Twenty-four of these sheets make the 12 mm high stator core of a single-phase fan motor, so 2.4 million are needed a year.

Measured from the axis:
- Bearing tube: 12 mm outside; the stack slides on and is bonded.
- Magnet ring round the stack: 41 mm bore, four poles, about 80 µWb each, turning at up to 8,000 rpm (267 Hz). It must never touch.
- Four coils, each 28 turns of 0.65 mm wire, wound in place from outside over a plastic liner about 1 mm thick.
- The rear liner has a rib behind each pole face, 1.1 mm square and set on edge, centred 16.3 mm out and 5.2 mm to one side of the pole's centre line. The stack must go in one way up only.
- The motor always starts in the same direction and mustn't park where it has no torque.
- The sheets must hold together before winding.

At 267 Hz solid steel would waste power in eddy currents, so the core is punched from 0.5 mm M400-50A electrical steel in a progressive die.

Each tooth is 6 mm wide: 80 µWb through 6 x 12 mm is 1.1 T. The ring behind the teeth carries half of that flux through 3.2 mm, at about the same density. The shoes span 82 degrees and leave slot mouths of about 2.8 mm, ample for 0.65 mm wire.

Each shoe's face runs from 19.6 to 20 mm radius, so the gap to the magnet tapers from 0.9 to 0.5 mm. The rotor settles toward the narrow side, off the dead point.

Four half-sheared pegs, 1.52 mm across and 0.25 mm high, press into 1.5 mm pockets in the next sheet and lock the stack. All alike, though, the sheets would leave the die locked in one endless column. So every 24th, at the end of the stack where the pegs would stand free, has 1.5 mm holes right through in place of pegs and pockets: it takes its neighbour's pegs and has none to press into the next stack. The die pierces these holes with punches that act on every 24th stroke only. In the program `result` is the common sheet, 23 to a stack, and `end_sheet` the holed one. A notch behind one side of each shoe takes the liner's rib; upside down, the notches miss the ribs. The 12.05 mm bore slides on the tube.

The part in FreeCAD (millimetres):

```python
"""Lamination."""

from math import cos, radians, sin

import FreeCAD as App
import Part
from FreeCAD import Vector

POLES = 4
SHEET_T = 0.5
STATOR_R, GAP_TAPER, STATOR_BORE, YOKE_R, TOOTH_W = 20, 0.4, 12.05, 9.2, 6
SHOE_X, SHOE_FLAT, SHOE_ANGLE, SHOE_TIP = 16.5, 14.4, 41, 1.5
LOCK_R, LOCK_D, LOCK_H, LOCK_TIGHT = 17.7, 1.5, 0.25, 0.02  # half-sheared pegs, which the die presses into the next sheet
MARK_Y, MARK = 5.2, 1.2  # a notch behind one side of each shoe: the stack enters the rear insulator one way up only

Z = Vector(0, 0, 1)


def polar(r, angle):
    return Vector(r * cos(radians(angle)), r * sin(radians(angle)), 0)


def upright_edges(shape):
    return [e for e in shape.Edges if e.BoundBox.ZLength > SHEET_T / 2]


notch = Part.makeBox(MARK, MARK, SHEET_T, Vector(SHOE_X - MARK / 2, MARK_Y - MARK / 2, 0))
notch = notch.rotated(Vector(SHOE_X, MARK_Y, 0), Z, 45)

# the gap tapers over each shoe, so the rotor parks off the dead point
gap_arc = Part.Arc(
    polar(STATOR_R - GAP_TAPER, -SHOE_ANGLE),
    Vector(STATOR_R - GAP_TAPER / 2, 0, 0),
    polar(STATOR_R, SHOE_ANGLE),
).toShape()
back = Part.makePolygon([
    polar(STATOR_R, SHOE_ANGLE),
    polar(STATOR_R - GAP_TAPER - SHOE_TIP, SHOE_ANGLE),
    Vector(SHOE_X, SHOE_FLAT / 2, 0),
    Vector(SHOE_X, -SHOE_FLAT / 2, 0),
    polar(STATOR_R - GAP_TAPER - SHOE_TIP, -SHOE_ANGLE),
    polar(STATOR_R - GAP_TAPER, -SHOE_ANGLE),
])
tooth = Part.Face(Part.Wire([gap_arc] + back.Edges)).extrude(Z * SHEET_T).cut(notch)
tooth = tooth.makeFillet(0.4, upright_edges(tooth))
tooth = tooth.fuse(Part.makeBox(SHOE_X, TOOTH_W, SHEET_T, Vector(0, -TOOTH_W / 2, 0)))

teeth = [tooth.rotated(Vector(0, 0, 0), Z, i * 360 / POLES) for i in range(POLES)]
sheet = Part.makeCylinder(YOKE_R, SHEET_T).multiFuse(teeth).removeSplitter()
tooth_corners = [
    e for e in upright_edges(sheet)
    if abs(min(abs(e.CenterOfMass.x), abs(e.CenterOfMass.y)) - TOOTH_W / 2) < 0.01
]
sheet = sheet.makeFillet(SHEET_T / 2, tooth_corners)
sheet = sheet.cut(Part.makeCylinder(STATOR_BORE / 2, SHEET_T))

locks = [polar(LOCK_R, i * 360 / POLES) for i in range(POLES)]
pegs = [Part.makeCylinder((LOCK_D + LOCK_TIGHT) / 2, SHEET_T + LOCK_H, p) for p in locks]
sockets = [Part.makeCylinder(LOCK_D / 2, LOCK_H, p) for p in locks]

# 23 sheets of 24: every 24th, at the stack's peg end, has holes right through instead,
# so that the die doesn't lock one stack to the next
result = sheet.multiFuse(pegs).cut(Part.makeCompound(sockets)).removeSplitter()
Part.show(result)
```
